- Bottom plate of a service robot's steel chassis box. Datum: base centre; x sideways, y rearward.
- On it stand two 4 mm steel webs (outer faces x ±120, y −300 to 300), two 4 mm bulkheads between them (front faces y −164 and −74) and 15 mm square posts at (±200, ±100.5).
- Side skirts: outer faces x ±243, y ±110.
- Each wheel sweeps a 76 mm radius round (±203, ±225).
- From below, drivers must reach M8 cap screws at x ±75, y −150, −100, −50, and 8 mm screw heads at (±130, ±60). The front bumper takes 4.2 mm screws at (±70, −290).
- Carries an 11 kg battery that slides in from behind, and up to 450 Nm from the leg through the bulkheads.
- Upper face 44 mm above the ground; keep 30 mm clear below. The robot is top-heavy, so low weight is welcome.
- 50 a year, indoors.

The plate closes a welded box, so it is weldable S235, laser-cut and powder-coated after welding. At 8 mm it weighs about 12 kg, which helps a top-heavy robot, and leaves 36 mm under it.

The outline is a cross. Its long arm is 240 mm wide, flush with the webs, and passes the wheels' sweep with 7 mm to spare. Its short arm runs out to x ±243 under the posts and skirts.

Six 16 mm holes pass the driver for the M8 screws and their 13 mm heads; four 12 mm holes do the same for the smaller ones. The two 4.5 mm bumper holes are narrower than the plate is thick, so they are drilled after cutting. The battery slides on the plain upper face.

The model, in FreeCAD:

```python
"""Floor."""

import math
import FreeCAD as App
import Part
from FreeCAD import Vector

ANKLE_Y = -100
WELL_X = 118
CHEEK_X = 67
CLEAR = {2: 2.4, 2.5: 2.9, 3: 3.4, 4: 4.5, 5: 5.5, 6: 6.6, 8: 9, 10: 11}
FLOOR_T = 8
WEB_X = 120
WEB_Y = 300
SKIRT_X = 243
SKIRT_Y = 110
BUMPER_SCREWS = [(-70, -290), (70, -290)]
FOOT_IN = 12
FOOT_YS = (60, 143)
PEDESTAL_T = 16
PEDESTAL_YS = (-50, 0, 50)


def corners(x, y):
    return [(x, y), (-x, y), (-x, -y), (x, -y)]


def rounded_wire(points):
    """Closed outline through (x, y, corner radius)."""
    ends = []
    for before, here, after in zip([points[-1], *points], points, [*points[1:], points[0]]):
        p = Vector(*here[:2], 0)
        u = (Vector(*before[:2], 0) - p).normalize()
        v = (Vector(*after[:2], 0) - p).normalize()
        radius, half = here[2], u.getAngle(v) / 2
        run = radius / math.tan(half)
        middle = p + (u + v).normalize() * (radius / math.sin(half) - radius)
        ends.append((p + u * run, middle, p + v * run))
    edges = []
    for (start, middle, end), following in zip(ends, [*ends[1:], ends[0]]):
        edges.append(Part.Arc(start, middle, end).toShape())
        edges.append(Part.LineSegment(end, following[0]).toShape())
    return Part.Wire(edges)


def outline(points):
    return Part.Face(rounded_wire(points))


def mirrored(half):
    """A whole outline from the points of its right half."""
    return [*half, *[(-p[0], *p[1:]) for p in reversed(half)]]


def drill(shape, spots, diameter, depth):
    return shape.cut([Part.makeCylinder(diameter / 2, depth, Vector(x, y, 0)) for x, y in spots])


PEDESTAL_SCREWS = [(side * (CHEEK_X + PEDESTAL_T / 2), ANKLE_Y + y) for side in (-1, 1) for y in PEDESTAL_YS]

floor = outline(mirrored([
    (WEB_X, -WEB_Y, 2),
    (WEB_X, -SKIRT_Y, 4),
    (SKIRT_X, -SKIRT_Y, 6),
    (SKIRT_X, SKIRT_Y, 6),
    (WEB_X, SKIRT_Y, 4),
    (WEB_X, WEB_Y, 2),
])).extrude(Vector(0, 0, FLOOR_T))
floor = drill(floor, PEDESTAL_SCREWS, 16, FLOOR_T)  # for the driver
floor = drill(floor, corners(WELL_X + FOOT_IN, FOOT_YS[0]), 12, FLOOR_T)
floor = drill(floor, BUMPER_SCREWS, CLEAR[4], FLOOR_T)

result = floor
Part.show(result)
```
